When its water tank is full, a cleaning robot can rock backward on its two wheels. A roller at the tail must catch it before the raised wet mops touch a rug, yet stay clear of a flat floor. Its fixed 3 mm steel axle lies across the robot, 9.5 mm above the floor and 150 mm behind the wheels. The gap under the roller should be 1.5 mm. It turns between two cheeks 19.7 mm apart; a wall starts 9.5 mm ahead of the axle and the roof is 10.5 mm above it. Coming off a sill it may briefly take the robot's whole weight, 39 N, and it gets dragged sideways when the robot turns. Water, grit and hair are normal. Yearly need: 30,000.

The gap fixes the radius: 9.5 − 1.5 = 8 mm. That lets the robot tip by 1.5/150, or 0.6°.

Acetal suits the job because it slides on steel without grease and takes up almost no water. The roller is moulded in one piece, 19 mm wide, which leaves about 0.35 mm to each cheek.

Its tread is barrel shaped, 8 mm in radius at the middle and 6 mm at the ends. When the robot turns on the spot, the roller slides sideways on a rounded crown instead of a sharp edge.

Ring-shaped recesses from both ends leave a 2 mm web in the middle and a rim about 1 to 3 mm thick, which limits sink marks on the tread. The bore is 3.14 mm at the middle and opens to 3.36 mm at the ends, so each half of the core pin draws freely. The gate is on the side, off the tread.

CAD program (OpenSCAD, mm):

```openscad
// Tail roller. Its origin is its own middle, and its axle lies along z.

$fn = 96;

CASTER_W = 19;
TAIL_R = 8;

half = CASTER_W / 2;
eps = 0.01;

crown = 2;  // the ends are this much smaller in radius than the middle
crown_r = (half * half + crown * crown) / (2 * crown);
crown_a = asin(half / crown_r);
steps = 48;

// Half section (radius, z) of the crowned roller and its tapered bore.
module body() {
    polygon(concat(
        [for (i = [0 : steps])
            let (a = crown_a * (2 * i / steps - 1))
            [TAIL_R - crown_r + crown_r * cos(a), crown_r * sin(a)]],
        [[1.68, half], [1.57, 0], [1.68, -half]]
    ));
}

// Half section of the ring-shaped pocket in one end, s = 1 or -1.
module pocket(s) {
    polygon([
        [3.1, s * (half + eps)],
        [3.1, s * half],
        [3.25, s],
        [4.75, s],
        [4.9, s * half],
        [4.9, s * (half + eps)]
    ]);
}

rotate_extrude()
    difference() {
        body();
        for (s = [1, -1]) pocket(s);
    }
```
